A 1 t wrench floats in its frame on jointed level arms. Two of these arms turn on a fixed pivot on the frame, one standing on the floor and one hanging from the deck; that pivot is the part wanted, 80 a year.

The frame offers a flat face with a 17.5 mm hole, and is 20 mm thick at the floor and 40 mm at the deck. Stacked from that face come a bronze bush flange of 11.95 mm, the arm of 25 mm and a thrust washer 2 mm thick and 78 mm across. The bush's bore is 50.06 mm before it is pressed into the arm; the 0.08 mm of interference there closes it by about 0.06 mm. The arm must turn freely but not rock, so allow about 0.1 mm of end play. Each pivot carries about 5 kN along its axis and up to 1.5 kN·m of tipping. Movement is slow and greased. It has to come apart for service.

One turned piece does the work of journal, spacer and retaining head. The shank is 49.95 mm across, about 0.05 mm under the pressed bush, which is still a running fit, and 39.05 mm long. The stack is 38.95 mm, so 0.1 mm of end play is built in and no fitter has to set it.

The head is 78 mm across, as wide as the thrust washer, and 8 mm thick. On the hanging pivot it carries the arm. A plain round head would give a spanner no hold, and the stud could turn with its screw, above all when the screw is undone for service. So the head has two flats, 70 mm across, for a spanner. At each flat the washer's rim stands out by up to 4 mm, but about 10 mm of head beside the shank still backs it.

A 16 mm thread runs right through. An M16 screw from the far side of the frame pulls the shank's end hard against the face: 50 mm long at the floor, 70 mm at the deck, with 30 mm in the thread either way. In the shank, 1.5 kN·m makes about 124 MPa, easy for 42CrMo4. The single screw is the weaker point. With some 110 kN of preload the stud tips over only at 2.7 kN·m, but the foot's edge starts to lift near 0.8, so the screw sees part of each load and must be tested for fatigue.

CAD program (OpenSCAD, mm):

```openscad
// Flex stud.

$fn = 180;

PLATE = 25;
RUNNING = 0.05;  // off the shaft of a running fit
PIN = 50;
FLEX_LIFT = 12;
FLEX_WASHER = 2;
STUD_FLATS = 70;  // across the head, for a spanner

STUD_L = FLEX_LIFT + PLATE + FLEX_WASHER + 0.05;  // the arms are faced on both sides, so that each pivot keeps its end play
STUD_HEAD = 8;

eps = 1;

module sleeve_body() {
    r = (PIN - RUNNING) / 2;
    rotate_extrude()
        polygon([
            [0, 0], [r - 1, 0], [r, 1], [r, STUD_L],
            [39, STUD_L], [39, STUD_L + STUD_HEAD - 1],
            [38, STUD_L + STUD_HEAD], [0, STUD_L + STUD_HEAD]
        ]);
}

module stud() {
    difference() {
        sleeve_body();
        translate([0, 0, -eps])
            cylinder(d = 16, h = STUD_L + STUD_HEAD + 2 * eps);
        // the flats hold the stud while its screw is turned
        for (side = [-1, 1])
            translate([0, side * STUD_FLATS, STUD_L + STUD_HEAD / 2])
                cube([2 * STUD_FLATS, STUD_FLATS, 2 * STUD_HEAD], center = true);
    }
}

stud();
```
